Datum: centre of the nose face, on the pole's axis; x runs back, y up, in mm.

- Job: the hand-held end of a reacher grabber. It carries the pole and the trigger.
- Pole: square tube, 14 across, corners R3, entering 25. Behind it sits a cord guide with a 2.5 flange and a nose 9 wide and 13 high, reaching x = 34.
- Trigger: 10 wide, on a 3 mm rivet at (87.5, −7.5) with 15 between its seats. Its arm reaches forward to x = 41.5 and swings down 27°. At rest the arm's top must be stopped at (68, −1.6).
- A separate back closes the grip. Its two 4.9 mm pegs enter 10 deep from behind, starting at x = 144 (y = −46) and x = 160 (y = −72).
- Loads: 10 N, 600 ahead of the nose, from any side; 230 N on the trigger's pivot.
- Adult hands, often wet.
- Mould slides move only in straight lines.
- 200,000 a year.

The handle must hold a tube against 6 N·m and leave the trigger free, in one piece that straight slides can core. I mould it in PC-ABS, which is tough and takes solvent cement for the separate back.

- **Tube seat:** 14.2 mm square and drafted. Straight crush ribs in the four corners follow a 13.94 mm square, so they grip the tube in spite of the draft. A blind rivet 10 mm from the nose stops it pulling out.
- **Trough:** 10.4 mm wide at its roof and drafted, which leaves about 0.3 mm clear on each side of the trigger at the arm's top and 0.35 mm at its pivot. It is open downward for its slide. A cross rib at x = 68 stops the arm.
- **Rivet seats:** sunk to 15 mm apart, leaving cheeks of about 2.2 mm beside the trough.
- **Grip:** it is raked and curved, so it is cored from behind and left open there. A rib, about 3 mm thick at its rear edge, stiffens its neck.
- **Bosses:** 8.4 mm across. The upper hole is round and locates the back; the lower one is a slot, 0.6 mm longer, which takes up scatter between the pegs.

The part in FreeCAD (millimetres):

```python
"""Handle. Nose, barrel and grip in one moulding, open behind for the grip's back."""

from math import cos, radians, sin, tan

import FreeCAD as App
import Part
from FreeCAD import Vector

LIE = 13  # just over half the grip's greatest thickness
DRAFT, CORE_DRAFT, PLAY, TIGHT = 1.5, 0.6, 0.2, 0.03
REACH = 40  # how far an open hollow runs on past its piece
TUBE, TUBE_R = 14, 3
SEAT, SEAT_DEPTH, SEAT_RIB, RIVET_LAND, LEAD_IN = TUBE + PLAY, 25, 1.6, 5, 2
BLIND_IN, BLIND_SEAT, BLIND_HOLE, BLIND_SPOT = 10, 8.4, 3.3, 7.2  # for ISO 15977 blind rivets of 3.2 on the far side
PIN = 3
PIN_RUN = PIN + PLAY
RIVET_GRIP = 15
RIVET_SPOT = 6.3
NOSE, NOSE_LENGTH, NOSE_R, SEAM, SEAM_DEPTH = (18.5, 18.8), 25, 4.2, 0.6, 0.3
GUIDE_FLANGE = 2.5
TROUGH, TROUGH_WIDE = (SEAT_DEPTH + GUIDE_FLANGE, 105), 10.4
TROUGH_TOP, REST_X, REST_Y = 6.7, 68, -1.6
TRIGGER_X = 87.5
TRIGGER_Y = -7.5
BARREL_ROWS = [(NOSE_LENGTH + SEAM, -9.4, -6.3, 9.4, 9.4, 7.8), (40, -9.5, -6, 9.7, 9.7, 7.5), (54, -9.5, -4.2, 9.9, 9.9, 7.5),
               (68, -9.7, -1.7, 9.9, 10, 7.7), (82, -10.8, 0.6, 9.7, 10, 7.9), (94, -12.4, 1.8, 9.3, 10, 7.8), (104, -14.8, 2.2, 8.9, 9.9, 7.3),
               (114, -17.5, 2.2, 8.5, 9.7, 6.6), (125, -19, 2, 8, 9.3, 6), (135, -20, 1.8, 7.4, 8.8, 5.5), (145, -20, 1.2, 6.7, 8, 5)]
TAIL_AT, TAIL_R = (128.5, -2), 14
GRIP_ROWS = [(74, -4.5, 138, 6, 6, 106, 0.72), (81.5, -8, 141.5, 2.3, 7.7, 108, 0.73), (90, -11.3, 142.7, -2, 9, 110, 0.74),
             (99, -14.5, 139.5, -7.5, 9.9, 113, 0.74), (105.5, -19, 136.5, -13.5, 10.5, 116, 0.72), (109.3, -25, 136.5, -20, 11, 119, 0.7),
             (111.8, -31.5, 140.5, -27, 11.4, 123.5, 0.7), (114.5, -40, 148.5, -35.5, 11.8, 130, 0.7), (118.7, -50, 156.5, -45.5, 12.1, 136.5, 0.7),
             (125, -59, 163, -55.5, 12.2, 143, 0.7), (126.5, -69, 169, -66, 12.2, 148.5, 0.7), (132.3, -77.5, 173.7, -75, 12, 153, 0.7),
             (134.3, -84, 179.5, -82, 11.9, 157, 0.67), (134.7, -88.7, 188, -85.7, 12.3, 161, 0.63), (135, -93, 193.5, -90.3, 12.9, 164, 0.59),
             (137, -97.5, 192.5, -95.5, 11.9, 165, 0.57), (143, -101, 187, -99.5, 9, 165, 0.57)]
SPLIT = [(114, -10), (119, -19), (127, -30), (138, -45.5), (146, -58), (152.5, -71), (157.5, -81), (163, -87), (172, -90), (184, -90.7)]
BROW = [(116, -3.8), (140, -0.7)]
SOLE_AT, SOLE_TILT, HANG_X, HANG_D = (165, -94.5), 1, 175.5, 7.5
SOLE_PLATE = (54, 21.6)  # in one with the handle, since no slide draws along the grip's rake
ROOM_ROWS = [(107.5, 4.2, 5.8, 113), (107.5, -5, 6.2, 114), (107.8, -14, 7.4, 116), (111.7, -23, 8.3, 119), (115.8, -34, 8.8, 126),
             (119.8, -45, 9.2, 134), (126, -56, 9.5, 142), (129.5, -67, 9.5, 148), (135.3, -78, 9.3, 154), (138, -90.3, 9.3, 158)]
PEGS = [(144, -46), (160, -72)]
BOSS_D = 8.4
PEG_D = 5
PEG_FLOAT = 0.3  # the upper peg locates the grip's back; the lower one lies in a slot with this much more room each way
NECK_RIB, NECK_RIB_THICK = [(100, 8), (130, 8), (130, -17), (131, -23), (134.5, -29), (143.9, -42), (143.9, -43), (100, -43)], 2.6


def section(xa, ya, xb, yb, runs):
    """A closed section that stands on the line from a to b. Its upper half is straight runs and corners; a fullness of 0.55 is round."""
    way = Vector(xb - xa, yb - ya, 0).normalize()
    place = lambda u, z: Vector(xa, ya, z) + way * u
    edges = []
    for side in (1, -1):  # out along the upper half, back along the lower
        for *points, full in runs[::side]:
            a, *corner, b = [place(u, side * z) for u, z in points[::side]]
            if corner:
                curve = Part.BezierCurve()
                curve.setPoles([a, a + (corner[0] - a) * full, b + (corner[0] - b) * full, b])
                edges.append(curve.toShape())
            else:
                edges.append(Part.LineSegment(a, b).toShape())
    return Part.Wire(edges)


def cornered(points, radii):
    """The runs through the points, with a round at each corner."""
    runs, start = [], points[0]
    for before, corner, after, radius in zip(points, points[1:], points[2:], radii):
        at = Vector(*corner)
        ends = [tuple(at + (Vector(*p) - at).normalize() * radius)[:2] for p in (before, after)]
        runs += [(start, ends[0], 0), (ends[0], corner, ends[1], 0.55)] if radius else [(start, corner, 0)]
        start = ends[1]
    return [*runs, (start, points[-1], 0)]


def slab(xa, ya, xb, yb, half, round_a, round_b):
    """Flat faces and round corners, drafted both ways from the parting."""
    width, lean = Vector(xb - xa, yb - ya, 0).Length, half * tan(radians(DRAFT))
    return section(xa, ya, xb, yb, cornered([(0, 0), (lean, half), (width - lean, half), (width, 0)], (round_a, round_b)))


def square(x, size, radius):
    return slab(x, -size / 2, x, size / 2, size / 2, radius, radius)


def creased(x, bottom, crease, top, half, keel):
    """A section of the barrel, whose sides lean in below the crease."""
    height, lean = top - bottom, half * tan(radians(DRAFT))
    points = [(0, 0), (lean, keel), (crease - bottom, half), (height - lean, half), (height, 0)]
    return section(x, bottom, x, top, cornered(points, (1.2, 0, NOSE_R)))


def oval(xa, ya, xb, yb, half, widest, full, cored=False):
    """An egg-shaped section; a cored one runs on from its widest line to b, with draft."""
    width, lean = Vector(xb - xa, yb - ya, 0).Length, half * tan(radians(DRAFT))
    crest = (width * (widest - xa) / (xb - xa), half)
    mouth = (width, half + (width - crest[0]) * tan(radians(CORE_DRAFT)))
    back = [(crest, mouth, 0), (mouth, (width, 0), 0)] if cored else [(crest, (width - lean, half), (width, 0), full)]
    return section(xa, ya, xb, yb, [((0, 0), (lean, half - cored * lean), crest, full), *back])


def loft(sections):
    return Part.makeLoft(sections, True, False, False, 8)


def flowing(shape, rows):
    """A loft through the rows, with a section eased in between each two."""
    beyond = lambda a, b, c: [3 * p - 3 * q + r for p, q, r in zip(a, b, c)]
    padded = [beyond(*rows[:3]), *rows, beyond(*rows[:-4:-1])]
    between = [[(9 * (b + c) - a - d) / 16 for a, b, c, d in zip(*padded[k:k + 4])] for k in range(len(rows) - 1)]
    return loft([shape(*row) for pair in zip(rows, between) for row in pair] + [shape(*rows[-1])])


def rounded(plane, centres, radius, length, grow):
    """Equal rounds about the centres, joined by straight sides, that start on the plane and widen by so much along its normal."""
    turn = 360 / len(centres)
    outlines = []
    for z, r in ((0, radius), (length, radius + grow)):
        arcs = [
            Part.makeCircle(r, Vector(*centre, z), Vector(0, 0, 1), 90 + turn * (k - 1), 90 + turn * k)
            for k, centre in enumerate(centres)
        ]
        sides = [
            Part.LineSegment(a.Vertexes[-1].Point, b.Vertexes[0].Point).toShape()
            for a, b in zip(arcs, arcs[1:] + arcs[:1])
        ]
        outlines.append(Part.Wire([edge for pair in zip(arcs, sides) for edge in pair]))
    solid = loft(outlines)
    solid.Placement = plane
    return solid


def block(plane, width, height, radius, length, draft=CORE_DRAFT):
    """A block with round corners that starts on the plane and widens along its normal."""
    x, y = width / 2 - radius, height / 2 - radius
    return rounded(plane, [(x, y), (-x, y), (-x, -y), (x, -y)], radius, length, length * tan(radians(draft)))


def post(plane, diameter, length, draft=CORE_DRAFT, slot=0):
    """A round, or a slot that is longer by so much, that starts on the plane and widens along its normal."""
    radius, grow = diameter / 2, length * tan(radians(draft))
    if slot:
        return rounded(plane, [(slot / 2, 0), (-slot / 2, 0)], radius, length, grow)
    normal = plane.Rotation.multVec(Vector(0, 0, 1))
    if draft:
        return Part.makeCone(radius, radius + grow, length, plane.Base, normal)
    return Part.makeCylinder(radius, length, plane.Base, normal)


def facing(origin, x_dir, normal):
    """The placement of a plane with that x direction and normal."""
    return App.Placement(origin, App.Rotation(x_dir, normal.cross(x_dir), normal, "ZXY"))


def across(x, way, y=0):
    """A plane across the pole that faces the handle (1) or the jaws (-1)."""
    return facing(Vector(x, y, 0), Vector(0, 1, 0), Vector(way, 0, 0))


def along(x, y, way):
    """A plane along the pole that faces the tool's top (1) or its underside (-1)."""
    return facing(Vector(x, y, 0), Vector(1, 0, 0), Vector(0, way, 0))


def level(x, y, z, way):
    """A plane at that z, square to the trigger's rivet, that faces +z (1) or -z (-1)."""
    return facing(Vector(x, y, z), Vector(1, 0, 0), Vector(0, 0, way))


def rivet_hole(x, y):
    hole = Part.makeCylinder(PIN_RUN / 2, RIVET_GRIP, Vector(x, y, -RIVET_GRIP / 2))
    for way in (1, -1):
        hole = hole.fuse(post(level(x, y, way * RIVET_GRIP / 2, way), RIVET_SPOT, 4))
    return hole


def blind_hole(x):
    hole = post(level(x, 0, -BLIND_SEAT, 1), BLIND_HOLE + PLAY, 2, 0)
    return hole.fuse(post(level(x, 0, -BLIND_SEAT, -1), BLIND_SPOT, REACH))


def tube_seat(plane, depth):
    """Drafted from its floor. Straight crush ribs with a lead-in hold the tube by its corners, and lands back the blind rivet."""
    size, radius = TUBE - 2 * TIGHT, TUBE_R - TIGHT
    star = []
    for width, angle in ((SEAT_RIB, 45), (SEAT_RIB, -45), (RIVET_LAND, 90)):
        bar = Part.makeBox(2 * TUBE, width, depth, Vector(-TUBE, -width / 2, 0))
        bar.Placement = plane * App.Placement(Vector(), App.Rotation(Vector(0, 0, 1), angle))
        star.append(bar)
    lead_in = plane * App.Placement(Vector(0, 0, depth - LEAD_IN), App.Rotation())
    ribs = (
        star[0].fuse(star[1]).fuse(star[2])
        .cut(block(plane, size, size, radius, depth - LEAD_IN, 0))
        .cut(block(lead_in, size, size, radius, LEAD_IN, 20))
    )
    return block(plane, SEAT, SEAT, TUBE_R, depth + REACH).cut(ribs)


def grip_hollow(rows, open_x):
    """A hollow that is open toward open_x, where its roof and floor spread."""
    middle = SOLE_AT[1] / 2
    return flowing(lambda x, y, half, widest: oval(x, y, open_x, y + (y - middle) / 30, half, widest, 0.68, True), rows)


def palm_bay():
    """What the separate back, with the soft skin over it, takes of the grip."""
    back = SPLIT[-1][0] + REACH
    curve = Part.BSplineCurve()
    curve.interpolate([Vector(*p) for p in SPLIT])
    edge = curve.toShape()
    brow = (Vector(*BROW[1]) - Vector(*BROW[0])).normalize()
    bend = Part.BSplineCurve()
    bend.interpolate(
        Points=[Vector(*BROW[0]), Vector(*SPLIT[0])],
        InitialTangent=brow * -1,
        FinalTangent=edge.tangentAt(edge.FirstParameter),
    )
    corners = [SPLIT[-1], (back, SPLIT[-1][1] - 1), (back, BROW[1][1] + 3), BROW[1], BROW[0]]
    rest = Part.makePolygon([Vector(*p) for p in corners])
    face = Part.Face(Part.Wire([bend.toShape(), edge, *rest.Edges]))
    return face.translated(Vector(0, 0, -LIE - 5)).extrude(Vector(0, 0, 2 * (LIE + 5)))


def handle_form():
    ball = (
        Part.makeSphere(TAIL_R)
        .rotated(Vector(), Vector(0, 0, 1), 180)
        .rotated(Vector(), Vector(1, 0, 0), 90)
        .translated(Vector(*TAIL_AT, 0))
    )
    tail = block(across(TAIL_AT[0] + 1, 1), 60, 30, 1, 30, 0).cut(ball)  # rounds off the barrel's end
    return (
        flowing(creased, BARREL_ROWS)
        .cut(tail)
        .fuse(flowing(oval, GRIP_ROWS))
        .fuse(loft([square(0, NOSE[0], NOSE_R), square(NOSE_LENGTH, NOSE[1], NOSE_R)]))
        .fuse(loft([square(x, NOSE[1] - 2 * SEAM_DEPTH, NOSE_R + 0.5) for x in (NOSE_LENGTH, NOSE_LENGTH + SEAM)]))
        .cut(rivet_hole(TRIGGER_X, TRIGGER_Y))
        .cut(blind_hole(BLIND_IN))
    )


def sole_plane():
    """The plane of the sole, which faces down."""
    tilt = radians(SOLE_TILT)
    return facing(Vector(*SOLE_AT, 0), Vector(cos(tilt), sin(tilt), 0), Vector(sin(tilt), -cos(tilt), 0))


def sole_seam():
    """The seam round the sole plate."""
    start = sole_plane() * App.Placement(Vector(0, 0, -2 * SEAM_DEPTH), App.Rotation())
    plates = []
    for gap in (SEAM, 0):
        ellipse = Part.Ellipse(Vector(), SOLE_PLATE[0] / 2 + gap, SOLE_PLATE[1] / 2 + gap)
        plate = Part.Face(Part.Wire(ellipse.toShape())).extrude(Vector(0, 0, 4 * SEAM_DEPTH))
        plate.Placement = start
        plates.append(plate)
    outer, inner = plates
    return outer.cut(inner)


def handle_hollows():
    """The tube's seat, the trigger's trough, the sole with its hole, and the inside of the grip."""
    seat = tube_seat(across(TROUGH[0], -1), TROUGH[0])

    depth = REACH - SOLE_AT[1]
    spread = depth * tan(radians(CORE_DRAFT))
    side = TROUGH_WIDE / 2
    trough = Part.makeWedge(
        TROUGH[0] - spread, TROUGH_TOP - depth, -side - spread, -side, TROUGH[0],
        TROUGH[1] + spread, TROUGH_TOP, side + spread, side, TROUGH[1],
    )
    trough = trough.cut(block(along(REST_X, REST_Y, 1), 2, 2 * TROUGH_WIDE, 0.3, 10))  # the rib that the trigger rests on

    sole = Part.makeBox(70, 2 * LIE + 6, REACH, Vector(-35, -LIE - 3, 0))
    sole.Placement = sole_plane()
    sole = sole.fuse(post(along(HANG_X, SOLE_AT[1] + 6, -1), HANG_D, 8))

    # the rib that stiffens the grip's neck, and the bosses for the grip's back
    bracing = channel(NECK_RIB, across(PEGS[1][0], -1), NECK_RIB_THICK)
    for (x, y), slot in zip(PEGS, (0, 2 * PEG_FLOAT)):
        bracing = bracing.fuse(post(across(x, -1, y), BOSS_D, REACH, CORE_DRAFT, slot))
        bracing = bracing.cut(post(across(x, -1, y), PEG_D, REACH, -CORE_DRAFT, slot))

    inside = grip_hollow(ROOM_ROWS, SPLIT[-1][0] + REACH + 1).fuse(palm_bay()).cut(bracing)
    return seat, trough, sole.cut(inside), inside


def channel(outline, floor, width):
    """A hollow or rib of that outline, which widens from the plane at its floor."""
    face = Part.Face(Part.makePolygon([Vector(x, y, -width) for x, y in outline + outline[:1]]))
    return face.extrude(Vector(0, 0, 2 * width)).common(block(floor, 4 * REACH, width, 0.3, 2 * REACH))


handle = handle_form()
for hollow in handle_hollows():
    handle = handle.cut(hollow)
handle = handle.removeSplitter().cut(sole_seam())

result = handle
Part.show(result)
```
